- Lifting surface of a 50 g indoor glider's hinged left wing panel. It must carry 0.44 N at 39 Pa, flap included.
- Datum: hinge axis at x 0, x outboard; y aft from the leading edge. It may reach x 150.
- Upper profile, shared with the fixed wing, along the skin: 60 mm radius through 25°, 2 mm straight, 600 mm radius through 4.5°, straight to 96 mm.
- Fixed wing's edge: x −1.3. The panel turns 34° up and 26° down from it, about a straight axis through points 2.7 mm under the skin, 24 and 84 mm along it.
- Root rib glued beneath; lugs 4 mm long, 1.3 mm high, at x 1.6 to 2.8, 40 and 70 mm along the skin.
- Spar beneath: 2 × 2 mm tube, x 2.5 to 107.5, 31.5 mm along the skin.
- Flap: x 26.6 to 96.4, taped on at 80 mm along the skin, moving 25° each way.
- Hit by hands and nets. 5 a year.

At 39 Pa, 0.44 N asks for about 112 cm². A panel reaching x 127.5 gives that and stays well inside the limit.

Foam sheet 1.5 mm thick is light and forgiving in a knock, and the spar and rib beneath take the bending. It is laser cut, then cambered hot over a form to the shared profile.

The root edge stands at x 1.3, so the upper edges still clear by a little over 0.4 mm with the panel fully up. Near the nose, which droops below the axis, the edge draws back by up to 0.7 mm for the downward travel. Two notches fit the rib's lugs.

The planform narrows slightly, by 3.5 mm in front and 3 mm behind. The tip is raked, with a 26 mm radius in front and 6 mm behind, so no sharp foam corner meets a hand. The flap's opening leaves 1.2 mm at each end and 1 mm at the hinge.

The part in CadQuery (millimetres):

```python
"""Left panel."""

import math
import cadquery as cq

FOAM = 1.5  # polystyrene foam sheet
SKIN = 96  # unrolled, for a chord of 95
NOSE_R, NOSE_TURN = 60, 25  # drooped leading edge
CREST = 2  # straight between the two radii
BACK_R, BACK_TURN = 600, 4.5  # straight from here to the trailing edge
ENTRY = 23.7  # slope of the skin at the leading edge
HINGE_GAP = 2.6  # the edges clear by 0.4 at full dihedral
RELIEF, RELIEF_TO = 0.7, 22  # each side of the gap opens by this toward the leading edge
PANEL_SPAN = 127.5  # hinge to tip
LEAD_SWEEP, TRAIL_SWEEP = 3.5, 3  # the panel narrows by these at the tip
TIP_R, TIP_Y = 330, 78  # the raked tip, and where it reaches furthest
TIP_LEAD_R, TIP_TRAIL_R = 26, 6
CUT_LEAN = 8  # about midway between the skin's slopes at the leading and trailing edges; the cut edges stand square to it
FLAP_FROM, FLAP_TO, FLAP_STATION = 26, 97, 80
FLAP_SLIT, FLAP_GAP = 1.2, 1
LUG_STATIONS = (40, 70)
LUG_W = 1.2
LUG_L = 4
GLUE_PLAY = 0.1
RIB_IN = 1.6


def sin(degrees):
    return math.sin(math.radians(degrees))


def cos(degrees):
    return math.cos(math.radians(degrees))


def tan(degrees):
    return math.tan(math.radians(degrees))


def polar(at, length, degrees):
    return at[0] + length * cos(degrees), at[1] + length * sin(degrees)


NOSE_END = NOSE_R * math.radians(NOSE_TURN)
BACK_START = NOSE_END + CREST
BACK_END = BACK_START + BACK_R * math.radians(BACK_TURN)


def slope(station):
    """Angle of the skin to the chord."""
    back = min(max(station, BACK_START), BACK_END) - BACK_START
    return ENTRY - math.degrees(min(station, NOSE_END) / NOSE_R + back / BACK_R)


def skin(station, depth=0):
    """Place (y, z) in the section; the leading edge is the origin and the chord lies along y."""
    at, start = (0, 0), 0
    for end, radius in ((NOSE_END, NOSE_R), (BACK_START, 0), (BACK_END, BACK_R), (math.inf, 0)):
        a, b = slope(start), slope(min(station, end))
        at = polar(at, 2 * radius * sin((a - b) / 2) if radius else min(station, end) - start, (a + b) / 2)
        if station <= end:
            return polar(at, depth, b - 90)
        start = end


def band(start, end, top, bottom):
    """Section of a layer that follows the skin between two stations and two depths."""
    nose_mid, back_mid = (start + NOSE_END) / 2, (BACK_START + BACK_END) / 2
    return (
        cq.Workplane("YZ")
        .moveTo(*skin(start, top))
        .threePointArc(skin(nose_mid, top), skin(NOSE_END, top))
        .lineTo(*skin(BACK_START, top))
        .threePointArc(skin(back_mid, top), skin(BACK_END, top))
        .lineTo(*skin(end, top))
        .lineTo(*skin(end, bottom))
        .lineTo(*skin(BACK_END, bottom))
        .threePointArc(skin(back_mid, bottom), skin(BACK_START, bottom))
        .lineTo(*skin(NOSE_END, bottom))
        .threePointArc(skin(nose_mid, bottom), skin(start, bottom))
        .close()
    )


def plan_y(station, depth=FOAM / 2):
    """Where a place in the section lies in the plan of a wing piece."""
    y, z = skin(station, depth)
    return y + z * tan(CUT_LEAN)


CHORD = skin(SKIN)[0]


def trailing_edge(x):
    return CHORD - TRAIL_SWEEP * x / PANEL_SPAN


def panel_plan():
    """Outline of the left panel on its chord plane, from the hinge outward."""
    root = HINGE_GAP / 2
    plan = (
        cq.Sketch()
        .polygon([
            (root + RELIEF, 0),
            (PANEL_SPAN + 1, LEAD_SWEEP),
            (PANEL_SPAN + 1, trailing_edge(PANEL_SPAN + 1)),
            (root, trailing_edge(root)),
            (root, RELIEF_TO),
            (root + RELIEF, 0),
        ])
        .push([cq.Location(cq.Vector(PANEL_SPAN - TIP_R, TIP_Y, 0), cq.Vector(0, 0, 1), 180)])
        .circle(TIP_R, mode="i")
        .reset()
    )
    for y, radius in ((0, TIP_LEAD_R), (CHORD, TIP_TRAIL_R)):
        plan = plan.vertices(cq.selectors.NearestToPointSelector((PANEL_SPAN, y, 0))).fillet(radius).reset()
    plan = (
        plan.push([((FLAP_FROM + FLAP_TO) / 2, plan_y(FLAP_STATION - FLAP_GAP / 2) + CHORD / 2)])
        .rect(FLAP_TO - FLAP_FROM + FLAP_SLIT, CHORD, mode="s")
        .reset()
    )
    for station in LUG_STATIONS:
        front, back = (plan_y(station + way * (LUG_L / 2 + GLUE_PLAY)) for way in (-1, 1))
        plan = plan.push([(0, (front + back) / 2)]).rect(2 * (RIB_IN + LUG_W), back - front, mode="s").reset()
    return plan.faces().val()


plan = panel_plan()
lean = cq.Vector(0, -sin(CUT_LEAN), cos(CUT_LEAN)) * NOSE_R
above = cq.Workplane(obj=cq.Solid.extrudeLinear(plan, lean))
below = cq.Workplane(obj=cq.Solid.extrudeLinear(plan, lean * -1))

sheet = band(-3, SKIN + 3, 0, FOAM).extrude(PANEL_SPAN + 3)
result = sheet.intersect(above.union(below))
```
